The outermost of three nested shafts in a robot's forearm carries a gear at its rear end and drives a reducer at its front. Stations run forward from the rear end, in mm.

1. Gear: 0 to 16, fitted from the rear, bored to suit.
2. Ball bearing 60 × 95 × 18: 83 to 101, fitted from the rear. It alone places the shaft lengthwise.
3. Lip seal for a 60 mm shaft: 768 to 776, fitted from the front.
4. Reducer's input sleeve, bore 59.96, with a keyway for a 6 × 6 mm key: 789 to 832, where the shaft ends.
5. Inside runs a 40 mm shaft. A needle bearing, 47 mm outside and 20 long, supports it at the rear, from 1 to 21.
6. Torque up to 35 N m in both directions, at up to 1,750 rpm.

Make 3,000 a year, with as little machining as possible over the long middle.

The bearings set the diameters here: 60 mm outside for the ball bearing and 47 mm inside for the needle bearing. Torsion is slight, 35,000 / 27,800 = 1.3 MPa in the tube.

So the shaft is sawn from hardened tube to 832 mm. The middle 653 mm stay at 60.3 mm, and only the ends are ground. Everything goes on from the nearer end, so nothing has to pass the thicker middle. The lip seal does have to pass the front key seat, and the shaft's end has a chamfer of only 0.3 mm. Either can damage the lip, so the seal is slid on over a thin fitting sleeve that covers both. This sleeve is 0.5 mm thick, tapers ahead of the shaft's end and reaches 20 mm back over it, as the key seat ends 15.5 mm back. It comes off before the key and the reducer's input sleeve go on.

The bearing's seat is ground to 60.012 mm for a tight ring, between two circlip grooves at its faces, since this bearing takes all end thrust. A third groove stops the gear at 16 mm.

The bore is 46 mm, 3 mm clear of the inner shaft all round, and opens to 47 mm for 22 mm at each end. A 6 mm key seat near each end carries the torque. It is 3.5 mm deep and leaves 3 mm of wall under it.

The part in CadQuery (millimetres):

```python
"""J4 shaft, the outermost of the three. z runs forward; the rear end, station 0 of the brief, lies at z = 198."""

import cadquery as cq

SNUG = 0.012
KEY = 6
KEY_LENGTH = 14
KEY_SUNK = 3.5
CIRCLIPS = {60: (57, 2.15)}

CASE_FRONT = -280
GEAR_W = 16
ROOT = -CASE_FRONT
NOSE_WALL = 974
ROOT_BEARING = ROOT + 1
J4_TUBE = 60.3
start, end, d, bore = 198, 1030, 60, 47
SHAFT_KEYS = (start + GEAR_W / 2 + 0.5, end - 8.5)
NEEDLE_SEAT = 22
edge = 0.3

# the tube is ground for wheel and bearing, and for seal and reducer
r, bearing_r, tube_r = d / 2, (d + SNUG) / 2, J4_TUBE / 2
bearing_from, bearing_to, seal_from = ROOT_BEARING - 6, ROOT_BEARING + 24, NOSE_WALL - 16

# The corners (r, z), with every free edge chamfered; a press seat starts with a taper.
outside = [
    (r - edge, start),
    (r, start + edge),
    (r, bearing_from),
    (bearing_r, bearing_from + 1),
    (bearing_r, bearing_to),
    (tube_r, bearing_to + 1),
    (tube_r, seal_from - 1),
    (r, seal_from),
    (r, end - edge),
    (r - edge, end),
]
inside = [
    (bore / 2 + edge, start),
    (bore / 2, start + edge),
    (bore / 2, start + NEEDLE_SEAT),
    ((bore - 1) / 2, start + NEEDLE_SEAT),
    ((bore - 1) / 2, end - NEEDLE_SEAT),
    (bore / 2, end - NEEDLE_SEAT),
    (bore / 2, end - edge),
    (bore / 2 + edge, end),
]

shaft = (
    cq.Workplane("XZ")
    .polyline(outside + inside[::-1])
    .close()
    .revolve(360, (0, 0), (0, 1))
)

for z in SHAFT_KEYS:  # a fitting sleeve covers the front seat while the lip seal goes on
    key = (
        cq.Workplane("YZ", origin=(d / 2 - KEY_SUNK, 0, z))
        .slot2D(KEY_LENGTH, KEY, 90)
        .extrude(KEY)
    )
    shaft = shaft.cut(key)

groove_d, groove_width = CIRCLIPS[d]
for z in (start + GEAR_W, ROOT_BEARING - groove_width, ROOT_BEARING + 18):
    groove = (
        cq.Workplane("XY", origin=(0, 0, z))
        .circle(d - groove_d / 2)
        .circle(groove_d / 2)
        .extrude(groove_width)
    )
    shaft = shaft.cut(groove)

result = shaft
```
